The upper half of a drone's atomizer disc is still open. It must roof the channels of the lower half, keep the feed from splashing out, and break the sheet of liquid into drops of even size.

Heights count upward from the end of the motor shaft. The lower half is a plate of 38 mm radius with its top at z = 1.8 and its underside at -0.2. It has 24 radial ribs, from 17.35 to 37.15 mm radius, with their tops at z = 6.5; the two halves are joined there for good.

A fixed jet, 4.4 mm wide, comes down 12.5 mm from the axis. A fixed skirt hangs round it, between radii of 17.7 and 20 mm at its lower end, z = 12.

The pair spins at 6,500 to 14,000 rpm and passes up to 7.5 l/min of spray, with solvents and fine grit. 60,000 a year, two per machine.

Drops form at the rim, so the ring reaches out to 45 mm, past the lower plate. There 40 teeth hang down, each 4.2 mm wide with about 2.6 mm between them. They run from the ring to z = -1, below the plate's underside, so the whole sheet meets them.

At 14,000 rpm a tooth of 0.09 g pulls with about 8.5 N. Bent over its 2.2 mm thickness it sees about 9 MPa, which glass-filled PBT stands easily.

The roof is 2 mm thick and lies flat on the ribs for welding. A lip under it, of 17.2 mm radius, fits inside the ribs' inner ends and centres the ring; beneath it 3.5 mm stay open for the liquid. Above, a collar rises to z = 11, 1 mm under the skirt, to catch splashes. Its bore of nearly 16 mm radius clears the jet.

The bore narrows upward, from 16.2 mm radius at the lip, z = 5.3, to 15.95 mm at the top, so that what the collar catches runs down into the channels. If it widened upward by as much, then even at 6,500 rpm the spin would drive liquid up that slope with about 33 times its weight, over the edge and out under the skirt. The mould's lower half therefore forms the bore.

All of it opens in a plain two-part injection mould.

CAD program (build123d, mm):

```python
"""Spray ring. The upper layer: its lip centres it between the ribs, and its teeth split the sheet of liquid into drops."""

from build123d import *

PRIVATE = Mode.PRIVATE
Z = Vector(0, 0, 1)


def level(z):
    """Sketch plane (x, y); depths run up."""
    return Plane.XY.offset(z)


def outline(points, r=0):
    """A polygon with round corners; a third number on a point is that corner's own radius."""
    if sum(a[0] * b[1] - b[0] * a[1] for a, b in zip(points, [*points[1:], points[0]])) < 0:
        points = points[::-1]
    with BuildSketch() as sketch:
        Polygon(*[p[:2] for p in points], align=None)
        for p in points:
            if radius := p[2] if len(p) > 2 else r:
                fillet(sketch.vertices().sort_by_distance((*p[:2], 0))[0], radius)
    return sketch.sketch


def rect(x0, x1, y0, y1, r=0):
    return outline([(x0, y0), (x1, y0), (x1, y1), (x0, y1)], r)


def plate(w, h, r=0, at=(0, 0)):
    return rect(at[0] - w / 2, at[0] + w / 2, at[1] - h / 2, at[1] + h / 2, r)


def feature(solid, mode):
    if mode != PRIVATE:
        add(solid, mode=mode)
    return solid


def pad(sketch, depth, draft=0, on=Plane.XY, mode=Mode.ADD, both=False):
    """An extrusion that narrows by its draft away from the sketch plane."""
    face = sketch.face()
    solid = Solid.extrude_taper(face, Z * abs(depth), draft) if draft else Solid.extrude(face, Z * abs(depth))
    if both:
        solid = solid.fuse(solid.mirror(Plane.XY))
    elif depth < 0:
        solid = solid.mirror(Plane.XY)
    return feature(on * solid, mode)


def turned(profile, on=Plane.XY, mode=Mode.ADD):
    """A revolve of (radius, height) points about the plane's z."""
    return feature(on * Solid.revolve((Plane.XZ * outline(profile)).face(), 360, Axis.Z), mode)


DISC_R = 45

with BuildPart() as upper:
    # The bore widens downward, so that the spin drives caught splashes into the channels
    turned([(16.2, 5.3), (17.2, 5.3), (17.3, 6.5), (DISC_R, 6.5), (DISC_R - 0.1, 8.5, 0.8), (17.8, 8.5), (17.6, 11), (15.95, 11)])
    with PolarLocations(DISC_R - 1.5, 40):
        pad(plate(2.2, 4.2), -7.5, 1.5, level(6.5))

result = upper.part
```
